The last gear in a trailer jack's drive turns the lifting spindle.

- Mating pinion: 10 teeth, module 1.25, 20 degrees, profile shift +0.4, at 41.25 mm centres. The ratio is 5.6.
- Spindle: 19.96 mm in diameter with two flats 15.95 mm apart.
- Datum: the flange of the spindle's bush, 32 mm across, on which the gear turns. The spindle hangs on the gear by a circlip 16.1 mm above it.
- A clutch plate sweeps over part of the gear 17 mm above the datum. The chamber is 73.5 mm wide.
- Up to 38 N m at the spindle and 1,150 N on a tooth, at about 45 rpm, in grease, for a few minutes at a time.
- Low cost at 30,000 a year.

A ratio of 5.6 to the 10-tooth pinion means 56 teeth. The pinion is shifted outward by 0.4, so this gear is shifted inward by the same amount to keep the centres at 41.25 mm. Its outside is then 71.5 mm, which clears the chamber.

The face is 16 mm wide, just under the circlip. The tooth load is 1,150 / (16 × 1.25) = 57.5 N/mm², and a form factor near 2.5 makes that about 144 MPa at the root, within reach of hardened sintered steel.

At this volume I press and sinter it. Teeth, bore and holes all run straight through, so the die forms them and nothing is machined. The bore has two flats 16.1 mm apart, so no key is needed. Six 12 mm holes on a 22 mm radius save about 76 g and leave a rim of nearly 5 mm under the teeth.

The part in FreeCAD (millimetres):

```python
"""Main gear."""

from math import acos, cos, degrees, pi, radians, sin, tan
import FreeCAD as App
import Part
from FreeCAD import Vector

MAIN_GEAR = (1.25, 56, -0.4, 1)
PRESSURE_ANGLE, BACKLASH = 20, 0.08
MAIN_W, MAIN_BORE, MAIN_HOLES, MAIN_HOLE_D, MAIN_HOLE_R = 16, (20.1, 16.1), 6, 12, 22  # bore: diameter, across flats


def flatted(d, across, height):
    """A round with two flats."""
    slab = Part.makeBox(across, 2 * d, height, Vector(-across / 2, -d, 0))
    return Part.makeCylinder(d / 2, height).common(slab)


def gear_outline(module, teeth, shift, addendum):
    """Involute spur teeth with round roots; one tooth points along -y."""
    angle, pitch = radians(PRESSURE_ANGLE), module * teeth / 2
    base, tip, root = pitch * cos(angle), pitch + module * (addendum + shift), pitch - module * (1.25 - shift)
    foot = max(base, root + 0.3 * module)
    radii = [foot + (tip - foot) * k / 4 for k in range(5)]
    thick = (pi / 2 + 2 * shift * tan(angle) - BACKLASH / module) / teeth + tan(angle) - angle
    flank = [(r, degrees(thick - tan(acos(base / r)) + acos(base / r))) for r in radii]
    at = lambda r, a: Vector(r * sin(radians(a)), -r * cos(radians(a)), 0)

    edges = []
    for k in range(teeth):
        turn = 360 * k / teeth
        rise = [at(r, turn - half) for r, half in flank]
        fall = [at(r, turn + half) for r, half in reversed(flank)]
        rise_curve, fall_curve = Part.BSplineCurve(), Part.BSplineCurve()
        rise_curve.interpolate(rise)
        fall_curve.interpolate(fall)
        next_foot = at(foot, turn + 360 / teeth - flank[0][1])
        edges += [
            rise_curve.toShape(),
            Part.Arc(rise[-1], at(tip, turn), fall[0]).toShape(),
            fall_curve.toShape(),
            Part.Arc(fall[-1], at(root, turn + 180 / teeth), next_foot).toShape(),
        ]
    return Part.Wire(edges)


holes = []
for k in range(MAIN_HOLES):
    a = radians(360 * k / MAIN_HOLES)
    center = Vector(MAIN_HOLE_R * cos(a), MAIN_HOLE_R * sin(a), 0)
    holes.append(Part.makeCylinder(MAIN_HOLE_D / 2, MAIN_W, center))

gear = Part.Face(gear_outline(*MAIN_GEAR)).extrude(Vector(0, 0, MAIN_W))
gear = gear.cut([flatted(*MAIN_BORE, MAIN_W)] + holes)

result = gear
Part.show(result)
```
